A fitter slips this yoke onto a steering gear's input and tightens it with one M10 × 30 bolt. From the universal joint's centre, with Y along the input: the input is a 30-tooth serration, 18.5 mm over the teeth. It has a flat that suits a bore flat 7.8 mm from the axis on +X, and on the other side a groove for the bolt, centred at Y 47.5 mm and 12.2 mm from the axis. The yoke must go on one way only, and must not slide off if the bolt loosens. Two needle cups, 16 mm across and 9 long, sit on Z with their outer rims at 21 mm; the opposite yoke's ears sweep 25.7 mm. Torque reaches 100 N m, and 300 N m once. Everything turns within 70 mm; 20,000 a year, exposed to road water.

The hub is slit 3 mm wide on the bolt's side, so that tightening closes the bore. The bolt passes an 11 mm hole in one cheek and screws into the other over 13.5 mm, the first 4 of them partly open to the bore, so there is no nut to hold. At 12.2 mm from the axis it cuts 2.1 mm into the bore and lies in the groove, which keeps a loose yoke on.

The broached serration is 18.6 mm over its roots, 0.1 mm free before clamping, and the flat allows one position. The flat and the slit leave 24 teeth. They overlap the input's by 0.6 mm over a length of 24 mm, and bear about 100 MPa at 300 N m.

The hub is 31 mm across and ends at 57 mm; with the bolt's head it sweeps 61 mm. The fork's floor is at 31 mm, clear of the other yoke.

It is investment cast C45, normalised and painted. The ears are bored 15.97 mm to press the cups by 0.03 mm, and staked over them. The notches at slit and bolt should yield first, at about 105 N m.

The part in FreeCAD (millimetres):

```python
"""Gear yoke."""

from math import cos, radians, sin, tan

import FreeCAD as App
import Part
from FreeCAD import Vector

TEETH, TOOTH_ROOT, TOOTH_TIP, KEY_FLAT = 30, 18.6, 17.3, 7.8
EAR_D, EAR_OUT, ARM_W, ARM_IN, ARM_OUT, EDGE_R, BLEND_R = 26, 22.5, 25, 15, 21.5, 1, 2
EAR_IN, BOSS_D, RELIEF_AT, TIP_IN = 13.5, 20, 4, 17  # a boss in each ear backs the needles; its tip slopes to let the cross in
CUP_SEAT, RECESS_D, RECESS_DEPTH, STAKES, STAKE_W, STAKE_REACH = 15.97, 19, 0.8, 4, 4, 0.8  # seat and stakes
GEAR = dict(root=31, knee=31, spread=4, end=57, hub_d=31, lug=20, taper=0, corner=3, bolt=(-12.2, 47.5), mouth=20.5)
BOLT_D = 10
BOLT_L = 30
BOLT_CLEAR, BOLT_SEAT_D, SLIT = 11, 24, 3
CUP_END = 21
X, Y, Z = Vector(1, 0, 0), Vector(0, 1, 0), Vector(0, 0, 1)


def polygon(points):
    return Part.Face(Part.makePolygon(points + points[:1]))


def edges_along(shape, axis):
    return [e for e in shape.Edges if isinstance(e.Curve, Part.Line) and abs(e.Curve.Direction.dot(axis)) > 0.9999]


def serration(length):
    tooth = [(TOOTH_TIP, -0.4), (TOOTH_ROOT, -0.08), (TOOTH_ROOT, 0.08), (TOOTH_TIP, 0.4)]
    points = []
    for k in range(TEETH):
        for d, f in tooth:
            angle = radians(360 * (k + f) / TEETH)
            points.append(Vector(d / 2 * cos(angle), 0, d / 2 * sin(angle)))
    flat = Part.makeBox(TOOTH_ROOT, length, TOOTH_ROOT, Vector(KEY_FLAT, 0, -TOOTH_ROOT / 2))
    return polygon(points).extrude(Y * length).cut(flat)


def ears():
    r = EAR_D / 2
    profile = [(0, EAR_IN), (BOSS_D / 2, EAR_IN), (r, ARM_IN), (r, EAR_OUT - 0.5), (r - 0.5, EAR_OUT), (0, EAR_OUT)]
    ear = polygon([Vector(0, -d, z) for d, z in profile]).revolve(Vector(0, 0, 0), Z, 360)
    relief = polygon(
        [Vector(-r, -RELIEF_AT, EAR_IN), Vector(-r, -r, TIP_IN), Vector(-r, -r, EAR_IN)]
    ).extrude(X * (2 * r))
    ear = ear.cut(relief)
    return ear.fuse(ear.mirror(Vector(0, 0, 0), Z))


def fork(root, knee, heel, inner_r, outer_r, spread=0):
    """Two arms with their ears; the back leans in from the knee to the heel, and the arms spread toward the lug by so many degrees."""
    w = ARM_W / 2
    side = [(0, -ARM_OUT), (knee, -ARM_OUT), (heel, -7), (heel, 7), (knee, ARM_OUT), (0, ARM_OUT)]
    arms = polygon([Vector(-ARM_W, y, z) for y, z in side]).extrude(X * (2 * ARM_W))
    arms = arms.makeFillet(outer_r, [e for e in edges_along(arms, X) if e.CenterOfMass.y > 1e-3])

    gap = Part.makeBox(2 * ARM_W, 2 * root, 2 * ARM_IN, Vector(-ARM_W, -root, -ARM_IN))
    gap = gap.makeFillet(inner_r, edges_along(gap, X))

    plan = polygon(
        [
            Vector(-w, 0, -EAR_OUT),
            Vector(w, 0, -EAR_OUT),
            Vector(w, 2 * heel, -EAR_OUT),
            Vector(-w - 2 * heel * tan(radians(spread)), 2 * heel, -EAR_OUT),
        ]
    ).extrude(Z * (2 * EAR_OUT))

    arms = arms.cut(gap).common(plan).removeSplitter()
    faces = sorted(arms.Faces, key=lambda f: f.CenterOfMass.x)
    rims = [e for f in (faces[0], faces[-1]) for e in f.Edges if e.CenterOfMass.y > 1e-3]
    arms = arms.makeFillet(EDGE_R, rims)
    return arms.fuse(ears()).removeSplitter()


def seat_cups(yoke, staked):
    """Bores both ears of the yoke. Each stake is pushed over the cup's rim from a dent beside it."""
    yoke = yoke.cut(Part.makeCylinder(CUP_SEAT / 2, 2 * EAR_OUT, Vector(0, 0, -EAR_OUT)))
    floor = EAR_OUT - RECESS_DEPTH
    for z in (floor, -EAR_OUT):
        yoke = yoke.cut(Part.makeCylinder(RECESS_D / 2, RECESS_DEPTH, Vector(0, 0, z)))
    if staked:
        height = floor - CUP_END
        dent_at = CUP_SEAT / 2 + 1.3 * height
        stake = Part.makeBox(
            2 * STAKE_REACH, STAKE_W, height, Vector(CUP_SEAT / 2 - STAKE_REACH, -STAKE_W / 2, floor - height)
        )
        dent = Part.makeBox(
            height, STAKE_W, STAKE_REACH, Vector(dent_at - height / 2, -STAKE_W / 2, floor - STAKE_REACH)
        )
        stakes, dents = [], []
        for tool, tools in ((stake, stakes), (dent, dents)):
            for one in (tool, tool.mirror(Vector(0, 0, 0), Z)):
                for k in range(STAKES):
                    tools.append(one.rotated(Vector(0, 0, 0), Z, (180 + 360 * k) / STAKES))
        yoke = yoke.multiFuse(stakes)
        for tool in dents:
            yoke = yoke.cut(tool)
    return yoke


def clamp_casting(root, knee, spread, end, hub_d, lug, taper, corner, mouth, **_):
    r, a = hub_d / 2, radians(taper)
    cheek = r / cos(a) - lug * tan(a)
    start = Vector(-r * sin(a), root, -r * cos(a))
    finish = Vector(-r * sin(a), root, r * cos(a))
    cheeks = Part.makePolygon([start, Vector(-lug, root, -cheek), Vector(-lug, root, cheek), finish])
    barrel = Part.Arc(finish, Vector(r, root, 0), start).toShape()
    hub = Part.Face(Part.Wire(cheeks.Edges + [barrel])).extrude(Y * (end - root))
    hub = hub.makeFillet(corner, edges_along(hub, Z))
    hub = hub.makeFillet(1.5, [e for e in edges_along(hub, Y) if e.CenterOfMass.x < -lug + 1e-3])
    arms = fork(root, knee, heel=knee + 10, inner_r=9, outer_r=18, spread=spread)

    # blend the seam where the arms run into the hub
    outlines = Part.makeCompound(hub.Edges + arms.Edges)
    casting = hub.fuse(arms).removeSplitter()
    seam = []
    for e in casting.Edges:
        middle = e.valueAt(e.getParameterByLength(e.Length / 2))
        if outlines.distToShape(Part.Vertex(middle))[0] > 1e-3:
            seam.append(e)
    casting = casting.makeFillet(BLEND_R, seam)
    cone = Part.makeCone(mouth / 2 - 5, mouth / 2, 5, Vector(0, end - 5, 0), Y)
    return casting.cut(cone.rotated(Vector(0, 0, 0), Y, 180))


staked = True
sizes = GEAR

yoke = clamp_casting(**sizes).cut(serration(sizes["end"]))
yoke = yoke.cut(
    Part.makeBox(sizes["lug"] + 1, sizes["end"] + 1, SLIT, Vector(-sizes["lug"] - 1, 0, -SLIT / 2))
)

bolt_x, bolt_y = sizes["bolt"]
yoke = yoke.cut(Part.makeCylinder(BOLT_D / 2, 2 * EAR_OUT, Vector(bolt_x, bolt_y, -EAR_OUT)))
yoke = yoke.cut(Part.makeCylinder(BOLT_CLEAR / 2, BOLT_L, Vector(bolt_x, bolt_y, -BOLT_L)))
yoke = yoke.cut(Part.makeCylinder(BOLT_SEAT_D / 2, BOLT_L, Vector(bolt_x, bolt_y, -1.5 * BOLT_L)))

result = seat_cups(yoke, staked).removeSplitter()
Part.show(result)
```
